Four fingers of a robot hand close together on objects of up to 0.5 kg, and each ends in a jointed tip. From the middle joint, x points to the back of the hand and y up the finger. The finger above is 14.4 mm wide and ends in an eye of 5.5 mm radius that fills one half of that width; a 3 mm rod passes through the joint. A second 3 mm rod ties the four tips at x 7.6, y 10.5, and pushes them to curl. Fingers sit 17.5 mm apart. The gripping side takes a glued rubber pad of 31 × 13 × 3 mm, and the tip should reach 45 to 55 mm below the joint. At most 4 N press on each tip's end. Eight are needed a year, four for each hand.

Halving the joint keeps finger and tip in one line, with no fork to machine. The tip has the finger's 14.4 mm width; above y −12 only 7.1 mm of it remains, which lies beside the finger's half with 0.2 mm between them. The step stays 6.5 mm clear of the finger's round end, so the joint can curl.

A short arm reaches up and back to the tie rod, 13 mm from the joint. The push is seldom square to that arm: its lever about the joint is 11 mm with the hand open, and only 5.4 mm with it fully closed. With 4 N square to the pad at the end, 48 mm from the joint, the rod then pushes with 4 × 48/5.4 = 36 N a tip. That is 36/(3 × 7.1) = 1.7 MPa in the hole, which is little for a 3 mm rod in aluminium.

The gripping side is one flat from joint to end, for the pad. The back bends about 26 mm down and tapers to a 4 mm radius, 50 mm below the joint. Outline, step and both 3.05 mm holes are milled from one side in 6061-T6. Turned over, the same piece fits the other hand.

The model, in FreeCAD:

```python
"""Fingertip."""

import math
import FreeCAD as App
import Part
from FreeCAD import Vector

PLAY = 0.05
FINGER_W = 14.4
FINGER_R = 5.5
TIP_R = 4
TIP_BEND, TIP_END, HALVED = (-3, -26), (-15, -46), 17  # from the middle joint; HALVED: so far above it the finger has its full width again
ROD = 3
LINK_R = 3
TAIL = 13
TAIL_ANGLE = 54


def polar(r, angle):
    return Vector(r * math.cos(math.radians(angle)), r * math.sin(math.radians(angle)), 0)


def around(*circles):
    """The face that a string drawn anticlockwise round circles (x, y, r) encloses; r 0 is a corner, r < 0 a hollow blend."""
    normals = []
    for a, b in zip(circles, circles[1:] + circles[:1]):
        dx, dy = b[0] - a[0], b[1] - a[1]
        normals.append(math.degrees(math.atan2(dy, dx) - math.acos(round((a[2] - b[2]) / math.hypot(dx, dy), 12))))
    edges = []
    for k, (x, y, r) in enumerate(circles):
        before, after, (u, v, s) = normals[k - 1], normals[k], circles[(k + 1) % len(circles)]
        turn = (after - before) % 360 if r > 0 else -((before - after) % 360)
        if r:
            edges.append(Part.Arc(*(Vector(x, y, 0) + polar(r, before + turn * f) for f in (0, 0.5, 1))).toShape())
        start, end = Vector(x, y, 0) + polar(r, after), Vector(u, v, 0) + polar(s, after)
        if (end - start).Length > 0.001:
            edges.append(Part.LineSegment(start, end).toShape())
    return Part.Face(Part.Wire(edges))


def hole(x, y, d):
    return Part.makeCylinder(d / 2, FINGER_W, Vector(x, y, -FINGER_W / 2))


tail = polar(TAIL, TAIL_ANGLE)
profile = around((0, 0, FINGER_R), (*TIP_END, TIP_R), (*TIP_BEND, FINGER_R), (FINGER_R + 6, -4, -6), (tail.x, tail.y, LINK_R))
tip = profile.translated(Vector(0, 0, -FINGER_W / 2)).extrude(Vector(0, 0, FINGER_W))
tip = tip.cut(Part.makeBox(40, 15 + HALVED, FINGER_W / 2 + 0.1, Vector(-20, 5 - HALVED, -FINGER_W / 2)))
for x, y in ((0, 0), (tail.x, tail.y)):
    tip = tip.cut(hole(x, y, ROD + PLAY))

result = tip
Part.show(result)
```
